Floor, front wall and rear wall of the battery and electronics bay in a cart's drive unit. Datum: front face, middle plane, underside (x back, y right; mm).

- Side sheets, 335 apart, are welded on. They end at x 408, 91 high. A hood's underside lies 124.5 up.
- Two 32 pipes carry it at x 199 and 332.
- Battery: 12 kg, 165 long, 197 wide, centred at x 315. M6 strap studs: x 335, y ±118.
- Drive's hinge, underneath at x 125-177: 200 N.
- M3 standoffs: 130 x 110 pattern round (100, -45).
- M4 studs: (99, 55), (161, 55), (60, 37), (60, 133), (225, 130.5), (225, 149.5).
- Front wall, 51 up: grommets for 20 holes at y -100, 0, 110.
- Front wall, 83 up: snap-in connectors for openings of 48.5 x 9.9 at y -115, 17.9 x 7.2 at -72, 35.9 x 9.9 at 118.
- Dry; low mass; 200 a year.

Three walls in a row make one strip with two bends, so I laser-cut it from 1.5 mm DC01 and fold it into a U. The straight edges lie against the side sheets for welding. The front wall is 123.5 mm high and stays 1 mm under the hood; the rear wall is 91 mm.

All studs and standoffs press into plain holes of 4, 4.2 and 6 mm, so the electronics bolt down from above. Grommet holes and connector openings are cut in the same pass.

The battery needs support only round its edge. A window of 115 x 147 mm with 10 mm corners leaves a rim of 25 mm under it, and takes out 16,800 mm2 x 1.5 mm of steel, about 0.2 kg. The hinge's load enters ahead of it. The rear pipe crosses below this window and carries the two strips beside it, each 94 mm wide.

The part in CadQuery (millimetres):

```python
"""Tray, drawn in the cart's coordinates: the brief's datum lies at (205, 0, 149)."""

import cadquery as cq

RAIL = 32
RAIL_Z = 169
CLIP_T = 2
CROSS_Z = RAIL_Z - RAIL - 2 * CLIP_T
SKIN, UNIT_W = 1.5, 342
NEST = 0.5  # room on each side, where one painted sheet piece goes into another; the thin wall gives as the screws are tightened
BODY_Y = UNIT_W / 2 - SKIN - NEST  # outside of the sides, under the hood
IN_Y = BODY_Y - SKIN
TAIL_X = 613
PANEL_Z = 240
TAIL_Z = CROSS_Z + RAIL / 2
TRAY_X = 205
HOOD_TOP = 275
WALL_TOP = HOOD_TOP - SKIN - 1
LANE_Z, PORT_Y, PORT_D = 200, (-100, 0, 110), 20  # the leads leave the bay through grommets in its front wall, which pass their plugs
LOOMS = {"Left loom": (-115, 10, 2, 4.2), "Breaker loom": (-72, 2, 1, 5.7), "Right loom": (118, 7, 2, 4.2)}  # the panel plugs into sockets in that wall: y, columns, rows and pitch of their crimp contacts
LOOM_Z = 232
LOOM_EAR = 2.5
LOOM_WALL = 1.2
LOOM_PLAY = 0.15
BOARD_AT = (305, -45)
BOARD_HOLES = (130, 110)
CONTACTOR_AT, RELAY_AT, SOCKET_AT = (335, 55), (265, 85), (430, 140)
CONTACTOR_EARS = 62
RELAY_EARS = 96
SOCKET_HOLES = 19
BATTERY, BATTERY_X, BATTERY_STRAP_X, BATTERY_STUD_Y = (165, 197, 170), 520, 540, 118
BATTERY_RIM, BATTERY_RIM_R = 25, 10  # the battery stands on this rim, round a window in the tray
STANDOFF_D = 4.2
SIDES = (-1, 1)

GEAR_STUDS = [*[(CONTACTOR_AT[0] + s * CONTACTOR_EARS / 2, CONTACTOR_AT[1]) for s in SIDES], *[(RELAY_AT[0], RELAY_AT[1] + s * RELAY_EARS / 2) for s in SIDES],
              *[(SOCKET_AT[0], SOCKET_AT[1] + s * SOCKET_HOLES / 2) for s in SIDES]]
STRAP_STUDS = [(BATTERY_STRAP_X, s * BATTERY_STUD_Y) for s in SIDES]


def loom_face(name):
    """Width and height of a loom's plug."""
    _, columns, rows, pitch = LOOMS[name]
    return columns * pitch + LOOM_WALL, rows * pitch + LOOM_WALL


# The bent sheet: front wall, floor and tail. The bends' inside radius is SKIN.
tray = (
    cq.Workplane("XZ")
    .polyline([
        (TRAY_X, WALL_TOP), (TRAY_X, TAIL_Z), (TAIL_X, TAIL_Z), (TAIL_X, PANEL_Z),
        (TAIL_X - SKIN, PANEL_Z), (TAIL_X - SKIN, TAIL_Z + SKIN), (TRAY_X + SKIN, TAIL_Z + SKIN), (TRAY_X + SKIN, WALL_TOP),
    ])
    .close()
    .extrude(IN_Y, both=True)
)
tray = tray.edges("|Y").edges(">>Z[1]").fillet(SKIN)
tray = tray.edges("|Y").edges("<Z").fillet(2 * SKIN)

# Holes in the floor
floor = cq.Workplane("XY", origin=(0, 0, TAIL_Z))
tray = (
    tray
    .cut(cq.Workplane("XY", origin=(*BOARD_AT, TAIL_Z)).rarray(*BOARD_HOLES, 2, 2).circle(STANDOFF_D / 2).extrude(SKIN))
    .cut(floor.pushPoints(GEAR_STUDS).circle(4 / 2).extrude(SKIN))
    .cut(floor.pushPoints(STRAP_STUDS).circle(6 / 2).extrude(SKIN))
)

# Grommet holes and loom sockets in the front wall
tray = tray.cut(
    cq.Workplane("YZ", origin=(TRAY_X, 0, 0)).pushPoints([(y, LANE_Z) for y in PORT_Y]).circle(PORT_D / 2).extrude(SKIN)
)
for name, (y, *_) in LOOMS.items():
    wide, high = loom_face(name)
    tray = tray.cut(
        cq.Workplane("YZ", origin=(TRAY_X, y, LOOM_Z))
        .rect(wide + 2 * (LOOM_EAR + LOOM_PLAY), high + 2 * LOOM_PLAY)
        .extrude(SKIN)
        .edges("|X")
        .fillet(0.8)
    )

# Window under the battery
tray = tray.cut(
    cq.Workplane("XY", origin=(BATTERY_X, 0, TAIL_Z))
    .rect(BATTERY[0] - 2 * BATTERY_RIM, BATTERY[1] - 2 * BATTERY_RIM)
    .extrude(SKIN)
    .edges("|Z")
    .fillet(BATTERY_RIM_R)
)

result = tray
```
